An aircraft's 9.5 kg battery is lowered into a bay by gloved hands and must land squarely on its plug. One of these parts stands at each side and steers it. Datum: the pack's centre; x toward the plug, y toward this part, z from mid-height of the hub.

- The pack's flank is at y = 112. A channel in it is 30.6 mm wide about x = 0, with its floor at y = 104.
- Hub plates lie at z = ±30, with M4 holes at (−44, 124) and (29, 123); the lower one also has a reamed hole at (−36, 123) and a slot at (37, 123) for two 4 mm dowels, which are pressed into this part.
- The upper plate carries the pack over the channel: 95 N per side at full thrust.
- On one side of the bay a spring latch is screwed on at x = −27, z = ±9, with M4, on a face at y = 118.
- An 11 mm cross wall ends at that face at x = 58.
- The frame rail's inner face is at y = 146. Spray from the tank bay, at x below −54, must not get past.
- 1,200 needed yearly.

Everything the pack touches runs straight up and down, so one extruded section in 6061-T6, sawn 60 mm high, can do the whole job.

A tongue 30 mm wide reaches to y = 104.3. That leaves 0.3 mm of play on each flank and at the channel's floor, enough to slide yet close enough to place the plug. The tongue is a folded 3 mm wall, open at the back. Its top edge lies under the part of the plate that carries the pack.

Screws and dowels need more metal than 3 mm. The section thickens into two pads, 11 and 10 mm deep, where they enter. The first pad also holds the latch's threads.

At the tank end a 3 mm fin runs out to y = 145.5 to shut off the spray. The 0.5 mm gap to the rail is filled with sealant over its full height, once the part is screwed down. A bare slit of 0.1 mm would not do: liquid creeps through it, and an extruded fin that comes out 0.3 mm long would foul the rail. Here such a fin still clears it by 0.2 mm. The base runs on to x = 63.5, so it backs the full width of the cross wall. Dowel holes are reamed at both ends, so the piece also serves the other side, turned over.

The part in OpenSCAD (millimetres):

```openscad
/* Battery guide. The pack's centre, x = 0 in the brief, lies at x = 190 here; y and z are the brief's. */

$fn = 96;

FIN_GAP = 0.5;  // between fin and rail; filled with sealant once the guide is screwed down
HUB_H = 60;
RAIL_Y = 156;
RAIL_W = 20;
RAIL_IN = RAIL_Y - RAIL_W / 2;
BLOCK_SPAN = [136, 288];
DOWEL_D = 4;
DOWEL_LENGTH = 10;
GUIDE_DOWELS = [[154, 123], [227, 123]];
BULKHEAD_W = 11;
REAR_BULKHEAD_X = 248;
GUIDE_Y = 118;
GUIDE_WALL = 3;
GUIDE_PLAY = 0.3;
GUIDE_SCREWS = [[146, 124], [219, 123]];
BATTERY_X = 190;
CHANNEL_W = 30.6;
CHANNEL_Y = 104;
LATCH_X = 163;
LATCH_SCREWS = [-9, 9];
SCREW_D = 4;
PITCH = 0.7;
SIGNS = [-1, 1];
eps = 0.01;

// A thread of that length; the core hole goes three pitches further.
module tapped(length) {
    translate([0, 0, -eps]) {
        cylinder(d = SCREW_D, h = length + eps);
        cylinder(d = SCREW_D - PITCH, h = length + 3 * PITCH + eps);
    }
}

// Reamed H7, with a lead-in.
module dowel_hole(d, depth) {
    wide = d + 0.8;
    narrow = d - 0.2;
    translate([0, 0, -eps]) {
        cylinder(d = d, h = depth + eps);
        cylinder(r1 = wide / 2 + eps, r2 = narrow / 2, h = (wide - narrow) / 2 + eps);
    }
}

function unit(v) = v / norm(v);

// The arc that rounds corner p, between its neighbours a and b.
function corner(a, p, b, r) =
    let (
        u = unit(a - p),
        v = unit(b - p),
        angle = acos(u * v),
        centre = p + unit(u + v) * r / sin(angle / 2),
        from = p + u * r / tan(angle / 2) - centre,
        start = atan2(from[1], from[0]),
        sweep = (180 - angle) * sign(cross(p - a, b - p)),
        steps = ceil($fn * abs(sweep) / 360)
    )
    [for (i = [0:steps]) centre + r * [cos(start + sweep * i / steps), sin(start + sweep * i / steps)]];

// A polygon with rounded corners; a third number gives a corner its own radius.
module outline(points, radius) {
    n = len(points);
    xy = [for (p = points) [p[0], p[1]]];
    polygon([
        for (i = [0:n - 1])
            each corner(xy[(i + n - 1) % n], xy[i], xy[(i + 1) % n],
                        len(points[i]) > 2 ? points[i][2] : radius)
    ]);
}

TONGUE_X = [for (s = SIGNS) BATTERY_X + s * (CHANNEL_W / 2 - GUIDE_PLAY)];
TONGUE_Y = CHANNEL_Y + GUIDE_PLAY;
TONGUE_OUTLINE = [
    [TONGUE_X[0], GUIDE_Y, 1], [TONGUE_X[0], TONGUE_Y, 2],
    [TONGUE_X[1], TONGUE_Y, 2], [TONGUE_X[1], GUIDE_Y, 1]
];

// Its tongue runs in the pack's channel, and its fin, sealed to the rail, shuts the hub off from the tank's bay.
module battery_guide_section() {
    start = BLOCK_SPAN[0];
    end = REAR_BULKHEAD_X + BULKHEAD_W / 2;
    front = TONGUE_X[0];
    back = TONGUE_X[1];
    w = GUIDE_WALL;
    web = GUIDE_Y + w;
    pad = GUIDE_Y + 11;
    fin = RAIL_IN - FIN_GAP;
    outline([
        [start, GUIDE_Y], each TONGUE_OUTLINE, [end, GUIDE_Y], [end, web],
        [234, web, 2], [231, pad - 1, 2], [215, pad - 1, 2], [212, web, 2],
        [back - w, web, 2], [back - w, TONGUE_Y + w, 1],
        [front + w, TONGUE_Y + w, 1], [front + w, web, 2],
        [170, web, 2], [167, pad, 2],
        [start + w, pad, 2], [start + w, fin], [start, fin]
    ], 0.5);
}

module battery_guide_holes() {
    for (side = [0, 1]) mirror([0, 0, side]) translate([0, 0, -HUB_H / 2]) {
        for (p = GUIDE_SCREWS) translate(p) tapped(10);
        for (p = GUIDE_DOWELS) translate(p) dowel_hole(DOWEL_D, DOWEL_LENGTH + 0.5);
    }
    for (z = LATCH_SCREWS)
        translate([LATCH_X, GUIDE_Y, z]) rotate([-90, 0, 0]) tapped(7);
}

difference() {
    linear_extrude(HUB_H, center = true) battery_guide_section();
    battery_guide_holes();
}
```
